Design the pipe that links a pool cleaner's valve housing to its hose swivel. Lengths run from the pipe's lower end, which lies 13 mm below the housing's rim.

- Housing: ASA, socket 50.1 mm across and 13.5 deep, permanent joint; its rim is 55.2 across.
- Swivel body: ASA, socket 38.7 across, covering 82 to 93; permanent joint.
- A guide ring sits on the pipe's upper end at 93. Two opposite lugs on it, 4.7 wide and 1.6 long, must stop it turning.
- Inside: a rubber socket 35.3 across reaches to 23, with a 37.8 ring on it from 14.5 to 18.5. A 30 mm pipe runs on from there. Suction needs open space round all of these.
- Outside: a loose collar with a 40.8 hole at 31.5 to 34 must turn freely.

Loads are 0.4 bar of suction and a 100 N pull from the hose. Sun and chlorinated water. 60,000 a year.

Both neighbours are ASA, so this pipe is ASA too, and solvent cement joins all three. The smaller joint covers π x 38.6 x 11 = 1,330 mm²; a 100 N pull loads it with less than 0.1 N/mm².

The lower end is a bell, because the rubber and its ring need more room than the pipe. It is 50 mm across in the socket and about 44 mm inside, which leaves 3 mm round the ring. A flange, 55.6 mm across, stops it on the housing's rim. Above the rubber the bell closes to a 40 mm pipe, on which the collar turns with 0.4 mm of play. The top is 38.6 mm for the swivel's socket.

The bore narrows from 35.7 to 34.4 mm toward the top, so one core draws out through the bell and the gap round the inner pipe is never under 2.2 mm. Two notches in the end, 5.3 mm wide, take the guide ring's lugs.

The part in OpenSCAD (millimetres):

```openscad
// Outer pipe. Z runs up the pipe, and the brief's zero lies at Z = 105.

$fn = 180;

WALL = 2.5;
PLAY = 0.3;
TAPER = 0.07;
CHAMBER_TOP_S = 118;
CHAMBER_HEAD_R = 27.8;
BELL_R = 25;
BELL_S = 105;
BELL_BORE = 22.2;
PIPE_R = 20;
PIPE_TOP_S = 198;
PIPE_BORE = 17.2;
PIPE_END_R = 19.3;
PIPE_STEP_S = 178;
PIPE_STEP_L = 4;
SWIVEL_S = 187;
TAB_W = 5;
DOG_H = 1.6;
ARC_STEPS = 12;

function unit(v) = v / norm(v);

// The arc of radius r that rounds corner b between its neighbours a and c.
function arc(a, b, c, r) =
    let (
        u = unit(a - b),
        v = unit(c - b),
        half = acos(u * v) / 2,
        centre = b + unit(u + v) * r / sin(half),
        start = b + u * r / tan(half) - centre,
        from = atan2(start.y, start.x),
        sweep = -sign(cross(u, v)) * (180 - 2 * half)
    )
    [for (i = [0 : ARC_STEPS])
        let (t = from + sweep * i / ARC_STEPS)
        centre + r * [cos(t), sin(t)]];

// A closed outline with its corners rounded; rounds are [point's index, radius].
function rounded(points, rounds) =
    let (n = len(points))
    [for (i = [0 : n - 1])
        let (found = [for (k = rounds) if (k[0] == i) k[1]])
        each len(found) == 0
            ? [points[i]]
            : arc(points[(i + n - 1) % n], points[i], points[(i + 1) % n], found[0])];

// A solid of revolution through [radius, height] points; rounds are [point's index, radius].
module turned(points, rounds = []) {
    rotate_extrude()
        polygon(rounded(points, rounds));
}

// Two notches in the outer pipe's end take the centring ring's dogs.
module dog_notches() {
    for (a = [90, 270])
        rotate([0, 0, a])
            translate([PIPE_BORE + 1 - 3 / 2, -(TAB_W + PLAY) / 2, PIPE_TOP_S - DOG_H - PLAY])
                cube([3, TAB_W + PLAY, 2 * DOG_H]);
}

module outer_pipe() {
    top = CHAMBER_TOP_S;
    dome = BELL_R - 0.6;
    difference() {
        turned([
            [BELL_BORE, BELL_S],
            [BELL_R - 0.5, BELL_S],
            [BELL_R - TAPER, BELL_S + 0.6],
            [BELL_R + TAPER, top - 0.05],
            [CHAMBER_HEAD_R, top + 0.2],
            [CHAMBER_HEAD_R, top + WALL],
            [dome, top + WALL + 0.3],
            [dome, 128.5],
            [PIPE_R, 134],
            [PIPE_R, PIPE_STEP_S],
            [PIPE_END_R + TAPER, PIPE_STEP_S + PIPE_STEP_L],
            [PIPE_END_R + TAPER, SWIVEL_S],
            [PIPE_END_R - TAPER, PIPE_TOP_S - 0.4],
            [PIPE_END_R - 0.4, PIPE_TOP_S],
            [PIPE_BORE, PIPE_TOP_S],
            [PIPE_BORE + 0.65, 133],
            [BELL_BORE - 0.25, 127.8]
        ], [[6, 0.8], [7, 3], [8, 1.5], [15, 3], [16, 1.5]]);
        dog_notches();
    }
}

outer_pipe();
```
